A 6 V pack lies in the belly of a walking robot and must touch no metal. Datum: pack's middle, x aft, y right, z up from the bars' tops.
- Pack: 115 long, 44 wide, 23 mm high, five round cells lying crosswise, 0.3 kg. It slides in from the tail; its lead leaves forward at y = 6.
- Side plates: 50.8 mm apart, 1.6 thick, ending at x = 101.5.
- Cross bars underneath: x = -43, 43 and 68.
- The right plate has No. 2 screw holes at x = -66 and -59, z = 4.5.
- Screw heads stand 1.5 mm inside both plates near x = 0 and 85, their undersides at z = 9.1.
- A strap 12.5 mm wide, centred on y = 0, crosses the tray's level at about x = 62 and 71 and presses the pack forward.
- The robot may be carried at any angle.
- 200 a year; removable alone.

The pack needs an insulating bed, so I choose 2 mm polycarbonate, cut by laser, which browns its edges, and bent hot over a form. At 200 a year that avoids a mould.

The tray is 50.2 mm wide, 0.6 less than the gap, because hot bends scatter. For the same reason it bolts to the right plate only: screws on both sides would pull it across its play. The right rail runs forward into a lug for them.

The rails are 8 mm high. They pass under the screw heads with 1.1 mm to spare, and the heads keep the tray down.

In front, a 22 mm wide stop takes the strap's push. It lies left of the middle, ending at y = 1.3, so the lead passes beside it. Its top folds back over the first cell with 0.5 mm of clearance, and holds the pack when the robot is upside down. The floor narrows toward it. A slot of 18 × 14.5 mm lets both runs of the strap through.

The part in CadQuery (millimetres):

```python
"""Battery tray. Keeps the pack off all metal: floor on z = 0, a rail on each side, and a stop in front that is folded back over the first cell.
y = 0 is the tray's own middle: bolted to the right plate, it lies 0.3 to the right of the pack's middle."""

import cadquery as cq

SMALL_HOLE = 2.3
CAGE_W = 50.8
PACK_CELLS = 5
CELL_D = 23
PACK_L = PACK_CELLS * CELL_D
STRAP_W = 12.5
TRAY_T = 2
TRAY_R = 2
TRAY_PLAY = 0.6                                       # between the plates; its two hot bends scatter by 0.3
TRAY_W, TRAY_BEND = CAGE_W - TRAY_PLAY, TRAY_T + TRAY_R
TRAY_END, RAIL_START, RAIL_H = 100, -48, 8            # the rails pass under the hip brackets' screw heads, which keep them down
LUG_HOLES, LUG_EDGE, LUG_H = (-66, -59), 4, 7         # the right rail ends in a lug
LUG_Z = RAIL_H - LUG_H / 2
STOP_X, STOP_Y, STOP_W = -PACK_L / 2 - TRAY_T, -10, 22     # the pack's plug passes on the right of the stop
STOP_H, LIP_END = 2 * TRAY_T + CELL_D + 0.5, -44      # its lip reaches over the first cell
STRAP_SLOT, STRAP_SLOT_X = (18, STRAP_W + 2), 66


def tray_channel():
    """The floor between the rails, with both rails bent up."""
    length = TRAY_END - RAIL_START
    inside = (
        cq.Workplane("XY", origin=(RAIL_START, 0, TRAY_T))
        .box(length, TRAY_W - 2 * TRAY_T, RAIL_H, centered=(False, True, False))
        .edges("|X and <Z").fillet(TRAY_R)
    )
    return (
        cq.Workplane("XY", origin=(RAIL_START, 0, 0))
        .box(length, TRAY_W, RAIL_H, centered=(False, True, False))
        .edges("|X and <Z").fillet(TRAY_BEND)
        .cut(inside)
        .edges("|Y and >X and >Z").fillet(2)
        .edges("|Y and <X and >Z").edges("<Y").fillet(3)
    )


def tray_nose():
    """The floor in front of the rails; it narrows to the stop."""
    half, front = TRAY_W / 2 - TRAY_BEND, STOP_X + TRAY_BEND
    return (
        cq.Workplane("XY")
        .polyline([(front, STOP_Y - STOP_W / 2), (RAIL_START, -half), (RAIL_START, half), (front, STOP_Y + STOP_W / 2)])
        .close()
        .extrude(TRAY_T)
    )


def tray_lug():
    tip, heel, low = LUG_HOLES[0] - LUG_EDGE, LUG_HOLES[1] + LUG_EDGE, RAIL_H - LUG_H
    root, middle = heel + TRAY_BEND - low, (TRAY_W - TRAY_T) / 2
    return (
        cq.Workplane("XZ", origin=(0, TRAY_W / 2, 0))
        .polyline([(tip, RAIL_H), (tip, low), (heel, low), (root, TRAY_BEND), (RAIL_START, TRAY_BEND), (RAIL_START, RAIL_H)])
        .close()
        .pushPoints([(x, LUG_Z) for x in LUG_HOLES])
        .circle(SMALL_HOLE / 2)
        .extrude(TRAY_T)
        .edges(cq.selectors.NearestToPointSelector((heel, middle, low))).fillet(1)
        .edges(cq.selectors.NearestToPointSelector((root, middle, TRAY_BEND))).fillet(2)
        .edges("|Y and <X").fillet(2)
    )


def tray_stop():
    """Bent up from the floor and back over the first cell."""
    length = LIP_END - STOP_X
    inside = (
        cq.Workplane("XY", origin=(STOP_X + TRAY_T, STOP_Y, TRAY_T))
        .box(length - TRAY_T, STOP_W, STOP_H - 2 * TRAY_T, centered=(False, True, False))
        .edges("|Y and <X").fillet(TRAY_R)
    )
    return (
        cq.Workplane("XY", origin=(STOP_X, STOP_Y, 0))
        .box(length, STOP_W, STOP_H, centered=(False, True, False))
        .edges("|Y and <X").fillet(TRAY_BEND)
        .cut(inside)
    )


strap_slot = (
    cq.Workplane("XY", origin=(STRAP_SLOT_X, 0, 0))
    .rect(*STRAP_SLOT)
    .extrude(TRAY_T)
    .edges("|Z").fillet(2)
)

result = (
    tray_channel()
    .union(tray_nose())
    .union(tray_lug())
    .union(tray_stop())
    .cut(strap_slot)
)
```
